- Joins two pieces of a clip-together robot kit. A child pushes it in by hand and pulls the pieces apart again, with no more than 25 N for each pin.
- Datum: the plane where the two pieces meet; both sides are alike.
- Each piece: 4 mm hole, widened to 5 mm from the joint plane to a depth of 0.65 and narrowing to 4 mm at 0.85; the far end mirrors this, from 5.15 to 6. The piece's faces lie 0.05 inside the planes at 0 and 6.
- Nothing may stand out past 6 on either side, as another piece may lie there.
- The pin must not slip through either hole, and should hold in the first piece while the second is put on.
- It is used over and over, indoors.
- 41 in a robot, four of them in another colour: 2,460,000 a year.

The holes' wide ends give the pin its shape. A 4.8 mm collar, 1.2 mm high, sits in the two steps at the joint and stops it from passing through. At each end a 4.6 mm barb opens in the far step. The shank is 3.94 mm and the whole pin 11.9 mm long, so both ends are level with the pieces' outer faces, 0.05 mm short of the limit at 6.

To pass a 4 mm hole, each half of an end must give 0.3 mm. A 2.4 mm bore and a slit 1.2 mm wide at the tip make the legs thin enough for that; the slits stop 1 mm from the middle, which stays whole. The barbs run out toward the slit, so the closed halves fit the round hole. Their backs lean at 45°, so a pull releases them: 13 to 19 N by estimate, to be tested.

Acetal stands repeated bending. The mould splits lengthwise, with a core from each end.

The model, in CadQuery:

```python
"""Pin."""

import cadquery as cq

GRID = 6
EASE = 0.05  # each face lies this far inside its grid plane
STEP_DEEP = 0.8
SEAT = EASE + STEP_DEEP  # from the grid plane to a step's floor
PIN, PIN_BORE, COLLAR, BARB, SLIT, PIN_WAIST = 3.94, 2.4, 4.8, 4.6, 1.2, 1  # the slits end 1 from the middle
SQUEEZE = 0.35
RAMP = (BARB - PIN) / 2  # a barb's back leans by 45 degrees, so that a pin pulls out with 13 to 19 N
SLIT_ROOT = 1.4  # a slit's width at its root


def pin_end(long):
    """(radius, z) from the collar to the barbed tip."""
    shoulder = long - SEAT
    return [
        (COLLAR / 2, 0.6),
        (PIN / 2, SEAT - 0.05),
        (PIN / 2, shoulder),
        (BARB / 2, shoulder + RAMP),
        (BARB / 2, long - 0.4),
        (PIN / 2, long - EASE),
        (PIN_BORE / 2, long - EASE),
    ]


def slit(root, tip):
    return (
        cq.Workplane("XZ")
        .polyline([(-SLIT_ROOT / 2, root), (SLIT_ROOT / 2, root), (SLIT / 2, tip), (-SLIT / 2, tip)])
        .close()
        .extrude(GRID, both=True)
    )


def ease_barbs(start, end):
    """The barbs run out toward the slit, so that the squeezed halves pass the hole."""
    return (
        cq.Workplane("XY")
        .workplane(offset=start)
        .circle(GRID)
        .slot2D(2 * SQUEEZE + PIN, PIN)
        .extrude(end - start)
    )


pin = (
    cq.Workplane("XZ")
    .polyline(pin_end(GRID) + [(r, -z) for r, z in pin_end(GRID)[::-1]])
    .close()
    .revolve(360, (0, 0, 0), (0, 1, 0))
    .cut(slit(-PIN_WAIST, -GRID))
    .cut(slit(PIN_WAIST, GRID))
    .cut(ease_barbs(2 * PIN_WAIST, GRID))
    .cut(ease_barbs(-GRID, -PIN_WAIST))
)

result = pin
```
